The shell of a plug-in cable outlet on a motor's side, 10,000 a year. Datum is the midpoint between two M2.5 threads, 20.8 mm apart across the motor, in a flat face; brass spacers 4 across hold the shell's rim 1.5 off that face, over a gasket. A socket block 23.3 by 4.1, its long side across the motor, is centred 6.15 behind the datum and reaches 5.3 above the face. A power cable of 7.6 leaves forward and a brake cable of 4.5 leaves backward, each through a rubber bush with a 0.8 wall when fitted. Resin, poured in from the open side, fills the shell and must hold a 50 N pull on either cable. The outlet may stand 20 above the face. It must resist water jets, warm metal and flame, and come off with hand tools.

Two cable holes, screw bosses and a hollow for resin make this a moulding, in flame-retardant glass-filled PBT. Each cable hole needs a slide, so both lie straight along the motor.

The shell is 17 by 27 at its rim, with 1.7 walls, and 13 high. The high roof and the front wall of the rear part are 1.5 thick, and the scallops for the screws thin the ridge's sides to 1.3. Only a ridge 16 wide, over the power cable, and the rear 5 mm have that height. The shoulders beside the ridge drop to 5.5, so that the screws stay short. With the gasket it stands 14.5 above the face.

The screws clamp through holes of 4.2 for the brass spacers, in bosses 6.2 across. Plastic would creep under the heads and let the gasket relax; brass does not. Scallops 5.8 across clear the heads and the driver.

The cable holes are 9.26 and 6.16 at the outside and narrow inward by 1 degree of draft. A notch 9 wide in the front rim takes a blade, since the gasket will stick.

The part in FreeCAD (millimetres):

```python
"""Outlet cap.

The origin is the middle of the rim's front edge, 7 ahead of the brief's datum and 1.5 above the motor's face.
X runs to the rear and Z away from the motor.
"""

import math

import FreeCAD as App
import Part
from FreeCAD import Vector

LEAD = 0.5
CAP_L = 17
CAP_W = 27
CAP_H = 13
CAP_SHOULDER = 5.5
CAP_RIDGE_W = 16
CAP_BACK_L = 5
CAP_CHAMFER, CAP_BACK_CHAMFER, CAP_NOTCH = 2, 2.5, (0.7, 9, 0.8)
CAP_WALL, CAP_DRAFT = 1.7, 1
CAP_SCREW_AT, SCALLOP_D = (7, 10.4), 5.8  # M2.5
SPACER_D = 4
CAP_BOSS_D = 6.2
POWER_D, POWER_H, BRAKE_CABLE_D, BRAKE_CABLE_H = 7.6, 6, 4.5, 7.5
BUSH_WALL = 0.8


def drafted_disc(diameter, height, taper, at, way=Vector(0, 0, 1)):
    """A round prism that narrows by the taper's angle along its way."""
    r = diameter / 2
    return Part.makeCone(r, r - height * math.tan(math.radians(taper)), height, at, way)


CAP_SCREWS = [(CAP_SCREW_AT[0], side * CAP_SCREW_AT[1]) for side in (1, -1)]


def cap_block(x0, x1, width, height, edge=0.0):
    """A drafted block from x0 to x1, with its two top edges along X chamfered."""
    wires = []
    for z in (0, height):
        inset = z * math.tan(math.radians(CAP_DRAFT))
        xa, xb, y = x0 + inset, x1 - inset, width / 2 - inset
        wires.append(Part.makePolygon([
            Vector(xa, -y, z), Vector(xb, -y, z), Vector(xb, y, z), Vector(xa, y, z), Vector(xa, -y, z),
        ]))
    block = Part.makeLoft(wires, True, True)
    if edge:
        top = [e for e in block.Edges if e.CenterOfMass.z > height - 0.01 and abs(e.CenterOfMass.y) > 0.01]
        block = block.makeChamfer(edge, top)
    return block


def cap_room():
    room = cap_block(CAP_WALL, CAP_L - CAP_WALL, CAP_W - 2 * CAP_WALL, CAP_SHOULDER - CAP_WALL)

    # bosses for the screws
    x, y = CAP_SCREW_AT
    r1 = CAP_BOSS_D / 2
    r2 = r1 + CAP_SHOULDER * math.tan(math.radians(CAP_DRAFT))
    nose = Part.makeCone(r1, r2, CAP_SHOULDER, Vector(x, -y, 0), Vector(0, 0, 1), 180)
    root = Part.Face(Part.makePolygon([
        Vector(x - r1, -y, 0), Vector(x + r1, -y, 0),
        Vector(x + r2, -y, CAP_SHOULDER), Vector(x - r2, -y, CAP_SHOULDER), Vector(x - r1, -y, 0),
    ])).extrude(Vector(0, -0.2 * y, 0))
    boss = nose.fuse(root).removeSplitter()
    room = room.cut(boss).cut(boss.mirror(Vector(0, 0, 0), Vector(0, 1, 0)))

    ridge = cap_block(CAP_WALL, CAP_L - CAP_WALL, CAP_RIDGE_W - 2 * CAP_WALL, CAP_H - CAP_WALL + 0.2, CAP_CHAMFER - 0.8)
    back = cap_block(CAP_L - CAP_BACK_L + CAP_WALL - 0.2, CAP_L - CAP_WALL, CAP_W - 2 * CAP_WALL, CAP_H - CAP_WALL + 0.2, CAP_BACK_CHAMFER - 0.8)
    return room.fuse(ridge).fuse(back).removeSplitter()


def cap_port(x, way, cable_d, height):
    """The drafted hole for a cable's bush, from the end face at x inward."""
    diameter = cable_d + 2 * (BUSH_WALL + 0.03)
    return drafted_disc(diameter, CAP_WALL + LEAD, CAP_DRAFT, Vector(x, 0, height), Vector(way, 0, 0))


CAP_PORTS = [(0, 1, POWER_D, POWER_H), (CAP_L, -1, BRAKE_CABLE_D, BRAKE_CABLE_H)]

cap = cap_block(0, CAP_L, CAP_W, CAP_SHOULDER)
cap = cap.fuse(cap_block(0, CAP_L, CAP_RIDGE_W, CAP_H, CAP_CHAMFER))
cap = cap.fuse(cap_block(CAP_L - CAP_BACK_L, CAP_L, CAP_W, CAP_H, CAP_BACK_CHAMFER)).removeSplitter()
for x, y in CAP_SCREWS:  # scallops for the driver
    cap = cap.cut(drafted_disc(SCALLOP_D, CAP_H - CAP_SHOULDER, -CAP_DRAFT, Vector(x, y, CAP_SHOULDER)))
cap = cap.cut(cap_room())
for x, y in CAP_SCREWS:
    cap = cap.cut(drafted_disc(SPACER_D + 0.2, CAP_SHOULDER, 0.5, Vector(x, y, 0)))
for port in CAP_PORTS:
    cap = cap.cut(cap_port(*port))
cap = cap.cut(Part.makeBox(*CAP_NOTCH, Vector(0, -CAP_NOTCH[1] / 2, 0)))  # a blade goes in here to lift the cap

result = cap.removeSplitter()
Part.show(result)
```
